A greased pivot lies in a pocket in the flat top of a cast boss, close to a grinding wheel, and needs a removable cover that keeps grit out. Two M3 screws stand 21 mm apart across the boss; measured from the middle of the line between them, the opening runs from 6 mm below to 11 mm above and 7.5 mm to each side. The cover carries no working load, only its screws and a stray hand, and 4,000 are needed each year.

A flat plate is enough, since the boss is flat and nothing pushes from inside. It is 24 × 30 mm, which reaches past the opening by 3 mm at the top, 4 mm at the bottom and 7.5 mm at the sides, so grit has no straight way in.

DC01 sheet 2 mm thick spans the 15 mm opening without bowing between the screws. The two holes are 3.4 mm, 21 mm apart and 10 mm from the lower edge, so the plate must go on the right way up: turned round, it would leave a 1 mm gap at the top.

The outline is a plain rectangle with 0.5 mm corners. Laser cutting makes it without a press tool, and tumbling takes off the burr. It is blackened, which adds next to nothing to the thickness.

CAD program (FreeCAD, mm):

```python
"""Pivot plate. Shuts the grease pocket of the pivot.

x runs up the boss, and the middle of the line between the screws is at x = 85.5, y = 0; the face at z = 0 lies on the boss.
"""

import FreeCAD as App
import Part
from FreeCAD import Vector

CLEAR = {3: 3.4, 4: 4.5, 5: 5.5, 6: 6.6}  # holes for screws
PLATE_T, PLATE_U, PLATE_HALF = 2, (75.5, 99.5), 15
PLATE_SCREWS = [(85.5, -10.5), (85.5, 10.5)]

plate = Part.makeBox(
    PLATE_U[1] - PLATE_U[0], 2 * PLATE_HALF, PLATE_T, Vector(PLATE_U[0], -PLATE_HALF, 0)
)
corners = [e for e in plate.Edges if abs(e.tangentAt(e.FirstParameter).z) > 0.99]
plate = plate.makeFillet(0.5, corners)

holes = [
    Part.makeCylinder(CLEAR[3] / 2, PLATE_T + 2, Vector(x, y, -1))
    for x, y in PLATE_SCREWS
]
result = plate.cut(holes)
Part.show(result)
```
